- Holds the leads of two motors where they rise past the edge of a shelf to their plugs, so that shaking does not chafe them or tug at the plugs.
- Datum: middle of the vehicle; x across, y along.
- Shelf: flat 6 mm aluminium, its edge at y 264. Two M4 threads at x ±55, y 256.
- A motor drive stands on the shelf up to y 246.
- Leads rise at y 276: one of 9 mm at x ±22, and 4 mm ones at x ±7, ±38 and ±50.
- Their plugs are already fitted, so no lead can be threaded through a closed hole.
- Dry, warm hull. 48 a year.

Leads with plugs on must go in from the side, so each gets a keyhole: a round seat of the lead's own size, open to the far edge through a slot 0.8 as wide. A 9 mm lead squeezes through 7.2 and then stays put without a tie.

Acetal suits this. It is smooth against the jackets, insulates, and needs no edge finishing that bare metal would. The laser cuts it from 4 mm sheet, so eight slots are no more work than one.

The plate is 130 x 34. It starts at y 249, 3 clear of the drive, lies 15 on the shelf for its two screws, and reaches 19 beyond the edge. The 9 mm leads then pass the shelf's edge with 7.5 to spare. The fingers between slots are at least 8 wide at the seats, stiff enough to push a lead in against.

CAD program (build123d, mm):

```python
"""Cable comb."""

from build123d import *

WHEELBASE = 552
AXLE_Y = WHEELBASE / 2
PHASE_LEAD_D = 9
COMB_W, COMB_Y, COMB_T, COMB_SCREWS = 130, (249, 283), 4, (110, 256)
COMB_SLOTS = {"Encoder": (7, 4), "Phase": (22, PHASE_LEAD_D), "Hall": (38, 4), "Brake": (50, 4)}  # x and diameter of a motor's leads
CLEAR = {3: 3.4, 4: 4.5, 5: 5.5, 6: 6.6, 8: 9, 10: 11, 12: 13}
SIDES = (1, -1)
COMB_HOLES = [(s * COMB_SCREWS[0] / 2, COMB_SCREWS[1]) for s in SIDES]


def comb_outline():
    """Each lead is pushed into its keyhole from the side."""
    near, far = COMB_Y
    with BuildSketch() as outline:
        with Locations((0, near)):
            RectangleRounded(COMB_W, far - near, 3, align=(Align.CENTER, Align.MIN))
        with Locations(*COMB_HOLES):
            Circle(CLEAR[4] / 2, mode=Mode.SUBTRACT)
        for x, d in COMB_SLOTS.values():
            with Locations(*[(s * x, AXLE_Y) for s in SIDES]):
                Circle(d / 2, mode=Mode.SUBTRACT)
                Rectangle(0.8 * d, far - near, align=(Align.CENTER, Align.MIN), mode=Mode.SUBTRACT)
    return outline.sketch


outline = comb_outline()
thickness = COMB_T

with BuildPart() as sheet:
    extrude(outline, amount=thickness)

result = sheet.part
```
